- Job: keep electric leads from chafing where they pass through a notch in a crane's steel deck.
- The notch is cut in from the edge of a 2 mm plate. It is 28 mm wide and 18 mm deep, with 3 mm corner radii. Datum: its closed edge.
- Nine leads of 1 to 2.4 mm pass through and need an opening of at least 24 × 15 mm. Under the deck they turn off beneath the two side edges of the notch, some of them almost flat.
- A sheet-metal lip stands on the deck across one end of the open side, its inner face 17 mm from the datum.
- A circuit board hangs 2 mm above the deck and comes within 1 mm of the closed edge.
- The leads hardly move, but the model shakes as it drives. Oil may drip on the part.
- 300 a year.

The leads must not touch a laser-cut steel edge on three sides of the notch, and the fourth side stays open. A U does this for the upper edge, and a flap on each of its limbs does it for the lower one. The guard is laser-cut flat, in one piece, from 1 mm NBR, which stands oil. The U is glued on top of the deck, and the flaps are folded down through the notch and glued under it.

Each limb of the U is 3 mm wide. Half of that lies on the deck for the glue, and the other half overhangs the notch, so at the top of the deck the leads rest on rubber 1.5 mm away from the steel, and 1.1 mm in the corners. The opening that remains is 25 mm wide, with 0.5 mm inner corners.

The U alone isn't enough. The deck is 2 mm thick, so with a bare lower edge a lead that leaves the rubber at more than 37° from upright touches the steel below, and some leads turn off flatter than that. So each flap covers 3 × 14.8 mm under a side edge of the notch, half of it for the glue. On its way down it stands 0.5 mm off the steel, which leaves room for the folds. The flaps start 2 mm from the closed edge, clear of the servos under the deck, and end level with the limbs. A slit of 0.5 mm frees them from the back of the U, and even a 1 mm lead in the corner still has its middle on the flap. The closed edge has no flap, as no lead turns off beneath it.

At 1 mm thick the U passes under the circuit board with 1 mm to spare. The limbs end 16.8 mm from the closed edge, 0.2 mm short of the housing's lip. A moulded profile that grips the edge would need a tool, and it would have to bend round 3 mm corners.

The part in FreeCAD (millimetres):

```python
"""Edge guard. Keeps the leads off the edges of their notch in the deck: a U on top, with a flap folded under each side edge.

The closed edge of the notch is at x = 65, and its open side faces +X; z = 0 is the top of the deck.
"""

import FreeCAD as App
import Part
from FreeCAD import Vector

COVER_T = 1
BASE_X = 83
DECK_T = 2
LEAD_NOTCH = (65, -58, -30)
NOTCH_LINING = 1.5
GROMMET_T = 1
SLIT = 0.5  # frees the flaps from the back of the U


def window(x0, y0, x1, y1, start, end, r=0):
    """A block from z = start to end, with its upright edges rounded to r."""
    block = Part.makeBox(x1 - x0, y1 - y0, end - start, Vector(x0, y0, start))
    if r:
        upright = [e for e in block.Edges if e.BoundBox.XLength < 0.01 and e.BoundBox.YLength < 0.01]
        block = block.makeFillet(r, upright)
    return block


(x, y0, y1), lip = LEAD_NOTCH, NOTCH_LINING
start, end = x + lip + SLIT, BASE_X - COVER_T - 0.2
part = window(x - lip, y0 - lip, end, y1 + lip, 0, GROMMET_T, 1)
part = part.cut(window(x + lip, y0 + lip, BASE_X + 5, y1 - lip, 0, GROMMET_T, SLIT))
flaps = []
for y, wall in ((y0, y0 + lip - GROMMET_T), (y1, y1 - lip)):  # flaps: down through the notch, and under the deck, where some leads turn off almost flat
    flaps.append(window(start, wall, end, wall + GROMMET_T, -DECK_T, 0))
    flaps.append(window(start, y - lip, end, y + lip, -DECK_T - GROMMET_T, -DECK_T))

result = part.multiFuse(flaps).removeSplitter()
Part.show(result)
```
